This part closes a drone's nose from below and carries a circuit board and a radar. Datum: the middle of the front cross beam's underside, y forward, z up.

- The beam is 40 mm wide from front to back, with M4 threads at x = ±20, y = 0.
- The nose shell has two bosses with M3 threads at x = ±106, y = 82, their ends at z = -4.5.
- At that height the shell's inside reaches |x| = 148 and y = 89, but only y = 83 within |x| = 72; from there it slants out, to y = 89 at |x| = 84. Its front corners are bevelled, from |x| = 148, y = 72 to |x| = 132, y = 89.
- Leg sockets, 20 mm thick, lie under the beam outboard of |x| = 54. Their screw heads, at |x| = 64 and 90, reach z = -24 and must be covered.
- The board is 150 x 40 mm, centred at y = 47, with its underside at z = 3 and M3 holes at ±70 and ±15 mm from its centre.
- The radar is 64 mm wide. Its back is at y = 79, with M3 threads at x = ±20, z = 12, and it looks forward.
- A 12 mm panel socket faces rearward at z = -25, 72 mm left of the middle as seen from the nose.
- Rain gets in and must run out. 100 per year.

Posts, a deep tub and an upright wall at different heights would need a costly mould. At 100 a year the floor is printed in PA12, with a 2.5 mm skin.

The plate lies against the shell's bosses. In its middle a tub 202 mm wide drops to z = -42, low enough to cover the leg sockets' screw heads, and its sides are notched where the sockets pass out. Two hollow 14 mm posts rise from the tub to the beam, and the M4 screws clamp their 3 mm ends against it.

Four 7.5 mm posts carry the board on threaded inserts. The rear pair stands on the tub's bottom, the front pair on the plate. A 4 mm wall behind the radar takes its two screws from inside. The tub's rear wall holds the panel socket. A strip of roof behind the beam keeps rain out of the tub, and four 4 mm holes drain what still gets in.

The model, in CadQuery:

```python
"""Nose floor. Closes the nose from below, carries front board and radar, and hides the leg sockets' screws in its tub, which is roofed behind the cross beam and drained.
The origin lies 205 mm behind the brief's datum and 60 mm above it; x points right as seen from the nose, y toward the tail, z up."""

import cadquery as cq

SIDES = (-1, 1)
CLEAR = {3: 3.4, 4: 4.5, 5: 5.5, 6: 6.6, 8: 8.4}
HINGE_Z = 30
CROSS_Y = 205
CROSS_W = 40
CROSS_H = 60
FLOOR_SCREWS = [(s * 20, 0) for s in SIDES]  # cross beam, underside
SKIN = 2.5
NOSE_RAMP = (72, 84)
NOSE_BOSSES = [(s * 106, -287) for s in SIDES]
NOSE_FLOOR_Z = -67
TUB = (202, -244, -170, -102)  # width, front, back, bottom
DRAIN_D, DRAINS = 4, [(s * 88, y) for s in SIDES for y in (-236, -178)]
RADAR_W = 64
RADAR_T = 20
RADAR_Y = -304
RADAR_TOP = -36
RADAR_SCREWS = [(s * 20, -48) for s in SIDES]  # x, z
SOCKET_T = 20
FRONT_AT = (0, -252, -57)
FRONT_HOLES = [(sx * 70, sy * 15) for sx in SIDES for sy in SIDES]
GLAND_HOLE = 12
TUB_OUTLET = (-72, -85)


def rods(points, start, d, length):
    """Upright cylinders that start at one height."""
    return cq.Workplane("XY", origin=(0, 0, start)).pushPoints(points).circle(d / 2).extrude(length)


def slab(xs, ys, zs):
    """A box between two values on each axis."""
    (x0, x1), (y0, y1), (z0, z1) = sorted(xs), sorted(ys), sorted(zs)
    return cq.Workplane("XY", origin=(x0, y0, z0)).box(x1 - x0, y1 - y0, z1 - z0, centered=False)


width, front, back, bottom = TUB
z, beam, edge = NOSE_FLOOR_Z, -HINGE_Z - CROSS_H / 2, -CROSS_Y - CROSS_W / 2 - 5
top = z + SKIN
half = [(116, edge), (116, -262), (146, -262), (146, -276), (127, -293), (NOSE_RAMP[1] + 1, -293), (NOSE_RAMP[0] + 1, -287.5)]

tub = (
    slab((-width / 2, width / 2), (front, back), (bottom, top))
    .edges("|Z").fillet(8)
    .faces("<Z").edges().fillet(4)
)
hollow = (
    slab((-width / 2 + SKIN, width / 2 - SKIN), (front + SKIN, back - SKIN), (bottom + SKIN, top))
    .edges("|Z").fillet(8 - SKIN)
)
floor = (
    cq.Workplane("XY", origin=(0, 0, z))
    .polyline(half + [(-x, y) for x, y in half[::-1]]).close()
    .extrude(SKIN)
    .union(tub)
    .cut(hollow)
)

eaves = CROSS_W / 2 - CROSS_Y + 1
roof = slab((-width / 2, width / 2), (eaves, back), (z, top)).edges("|Z and >Y").fillet(8)
floor = floor.union(roof)
for s in SIDES:
    floor = floor.cut(slab((s * 50, s * 120), (edge, eaves), (beam - SOCKET_T - 1, 0)))
floor = floor.cut(rods(DRAINS, bottom, DRAIN_D, SKIN))

screws = [(x, -CROSS_Y - y) for x, y in FLOOR_SCREWS]
floor = (
    floor.union(rods(screws, bottom + 1, 14, beam - bottom - 1))
    .cut(rods(screws, bottom, 9, beam - bottom - 3))
    .cut(rods(screws, bottom, CLEAR[4], 50))
)

for x, y in FRONT_HOLES:
    start = (z if y < 0 else bottom) + 1
    at = [(FRONT_AT[0] + x, FRONT_AT[1] + y)]
    floor = floor.union(rods(at, start, 7.5, FRONT_AT[2] - start)).cut(rods(at, FRONT_AT[2], 4, -8))

wall = RADAR_Y + RADAR_T
floor = (
    floor.cut(slab((-RADAR_W / 2 - 0.5, RADAR_W / 2 + 0.5), (-320, wall), (-120, 0)))
    .union(slab((-RADAR_W / 2, RADAR_W / 2), (wall, wall + 4), (z, RADAR_TOP - 5)))
    .cut(cq.Workplane("XZ", origin=(0, wall, 0)).pushPoints(RADAR_SCREWS).circle(CLEAR[3] / 2).extrude(-4))
    .cut(rods(NOSE_BOSSES, z, CLEAR[3], SKIN))
    .cut(cq.Workplane("XZ", origin=(0, back, 0)).pushPoints([TUB_OUTLET]).circle((GLAND_HOLE + 0.3) / 2).extrude(SKIN))
)

result = floor
```
